A round sheet guard covers the turning pan of a floor robot. Two of these parts, one on each side of the head, carry the guard and bolt it to the head's side plates.

Datum: the pan's axis (y = 0, front negative) and the guard sheet's underside (z = 0), in mm.

- Two cross tubes, 20 x 20, lie under the sheet at y = -146 and y = 247 and run on past both ribs.
- Another 20 x 20 tube runs forward from the front cross tube, along the rib's outer face, and meets the guard's rim at y = -412.
- Side plate: M6 nuts at y = -103, -8 and 192, z = -16.
- Load: a foot with 500 N on the guard's rim puts 1.1 kN on the nearer rib at the front cross tube. Where the forward tube meets the rim, it puts 0.52 kN on that rib, at y = -412.
- Turning arms need everything below z = -45.
- Wet concrete is thrown at it.
- 300 a year.

The rib has to stiffen the sheet, hold two tubes and take three bolts, all in one upright plane. A flat plate on edge does it: 4 mm S235, laser cut, welded to sheet and tubes, and powder coated with the guard.

It is 36 mm deep, 9 mm clear of the turning arms' limit. The front tube sits in a slot 20.3 mm wide, open at the top, and the rear tube in a step at the end. Both tubes can then run through in one piece, which matters because the foot's load bends them across the rib.

Under the slot 16 mm of plate remain. The 1.1 kN acts about 10 mm from the slot's edge, so 11 N m on 171 mm³ gives 64 MPa there. The first bolt is only 43 mm behind the tube.

A foot at the end of the forward tube asks more: 0.52 kN, 277 mm ahead of the slot's rear edge, is 145 N m. The 16 mm strip alone would see 850 MPa, so it has to work with the sheet. With a 50 mm width of the 2 mm sheet above it, the section has 1330 mm³ and sees 109 MPa. The rib's weld to the sheet must therefore run right up to the slot, in front of it and behind. Across the slot the strip also carries the 0.52 kN itself: half the slot's width, 10.15 mm, makes 5.3 N m, and on 171 mm³ that adds 31 MPa. The 140 MPa in all stay below the steel's yield of 235.

In front the rib runs on 75 mm past the tube's centre and tapers to a 16 mm nose, which gives the forward tube a length to be welded to. The bolt holes are 6.6 mm.

The part in CadQuery (millimetres):

```python
"""Guard rib. Both cross tubes run through its notches, and the guard arm lies against its nose."""

import cadquery as cq

CLEAR = {3: 3.4, 4: 4.5, 5: 5.5, 6: 6.6, 8: 9, 12: 13}
WELD_GAP = 0.3
TIE = 20
PAN_Y = -1117
GUARD_Z = 130
GUARD_T = 2
GUARD_REAR = 257
RIB_T = 4
RIB_DEPTH = 36
GUARD_BOLTS = (-1220, -1125, -925)
GUARD_BOLT_Z = 112
SPOKE_Y = -146

notch, nose = TIE + WELD_GAP, SPOKE_Y - 75

rib = (
    cq.Workplane("YZ")
    .polyline([
        (GUARD_REAR, -TIE),
        (GUARD_REAR - TIE, -TIE),
        (GUARD_REAR - TIE, 0),
        (nose, 0),
        (nose, -TIE + 4),
        (SPOKE_Y - TIE, -RIB_DEPTH),
        (GUARD_REAR, -RIB_DEPTH),
    ])
    .close()
    .extrude(RIB_T)
)
rib = rib.edges("|X").edges("<Z").edges("<Y").fillet(20)
rib = rib.edges("|X").edges(">Y").edges("<Z").fillet(5)

rib = rib.cut(
    cq.Workplane("XY")
    .box(RIB_T + 2, notch, TIE + 1, centered=(False, True, False))
    .translate((-1, SPOKE_Y, -TIE))
)
rib = rib.cut(
    cq.Workplane("YZ")
    .pushPoints([(y - PAN_Y, GUARD_BOLT_Z - GUARD_Z + GUARD_T) for y in GUARD_BOLTS])
    .circle(CLEAR[6] / 2)
    .extrude(RIB_T)
)

result = rib
```
